A screw-driven carriage needs a closing piece on each end face: 4,000 a year for 2,000 machines.

Take the screw's axis as datum, y sideways and z up. The carriage has three tubular barrels, 34 mm outside, at y = 0 and ±55. A web joins them from z = 10.5 to 18.5. Ribs reach from the middle one to y = ±24 and hold M5 threads at y = ±19. The outer barrels hold ball bushes of 28 mm outside diameter on 16 mm shafts, and your part must keep them in. The middle one holds a nut body of 28 mm, which passes through.

At the ends of travel the carriage meets two rubber buffers, 15 mm across, at y = ±33, z = 5. They take up to 320 N each. The end switch's roller is at z = 23, at y = 25 at one end and -25 at the other, and is worked by a foam pad of 12 x 10 mm that needs a backing. The housing is dry and closed.

This is a flat part with one awkward load: each buffer presses mostly on the open gap between two barrels, about 20 mm wide at its height. In 1.5 mm steel, 320 N spread over that gap gives 320 x 20 / 8 = 800 N mm. On a strip 15 mm wide this is about 140 MPa. The web behind the buffer's upper edge takes part of it, so I expect DC01 to hold.

The plate is laser-cut and needs no bends. Its 22 mm holes leave 3 mm of clearance round each shaft and cover 3 mm of each bush's rim. The middle hole is 28.5 mm, so the nut's body passes. Two 5.5 mm holes take the screws.

The upper edge rises to z = 29 as a tab 96 mm wide, which backs the switch's pad. The outline is symmetrical, so one plate serves both ends, with either face outward.

The part in FreeCAD (millimetres):

```python
"""Carriage plate. Keeps the ball bushes in, meets the buffers, and carries the pad that trips the end switch. Its back is x = 0."""

import math

import FreeCAD as App
import Part
from FreeCAD import Vector

CARRIAGE_WALL = 3
SEAT_D = 28
NUT_SCREW_Y = 19
ROD_D = 16
ROD_Y = 55
PLATE_T = 1.5
STRIKER_H = 10
STRIKER_Z = 23
SWITCH_Y = 32
SIDES = (-1, 1)


def outline(*corners):
    """A polygon whose corners are (x, y) or (x, y, radius)."""
    points = [Vector(0, corner[0], corner[1]) for corner in corners]
    arcs, starts, ends = [], [], []
    for i, (x, y, *radius) in enumerate(corners):
        point = points[i]
        start = end = point
        if radius:
            back = (points[i - 1] - point).normalize()
            ahead = (points[(i + 1) % len(points)] - point).normalize()
            inward = (back + ahead).normalize()
            angle = back.getAngle(ahead) / 2
            start = point + back * (radius[0] / math.tan(angle))
            end = point + ahead * (radius[0] / math.tan(angle))
            middle = point + inward * (radius[0] / math.sin(angle) - radius[0])
            arcs.append([Part.Arc(start, middle, end).toShape()])
        else:
            arcs.append([])
        starts.append(start)
        ends.append(end)
    edges = []
    for i, arc in enumerate(arcs):
        edges += [Part.LineSegment(ends[i - 1], starts[i]).toShape()] + arc
    return Part.Face(Part.Wire(edges))


def hole(radius, y=0):
    return Part.makeCylinder(radius, PLATE_T + 2, Vector(-1, y, 0), Vector(1, 0, 0))


low, striker_half = -SEAT_D / 2 - CARRIAGE_WALL - 1, SWITCH_Y + 16
half = [(ROD_Y + 16, low, 10), (ROD_Y + 16, -low - 2, 10), (striker_half, -low - 2, 2), (striker_half, STRIKER_Z + STRIKER_H / 2 + 1, 3)]
plate = outline(*half, *[(-y, *rest) for y, *rest in half[::-1]]).extrude(Vector(PLATE_T, 0, 0))

holes = [hole(SEAT_D / 2 + 0.25)]
holes += [hole(ROD_D / 2 + 3, side * ROD_Y) for side in SIDES]
holes += [hole(5.5 / 2, side * NUT_SCREW_Y) for side in SIDES]
plate = plate.cut(holes)

result = plate
Part.show(result)
```
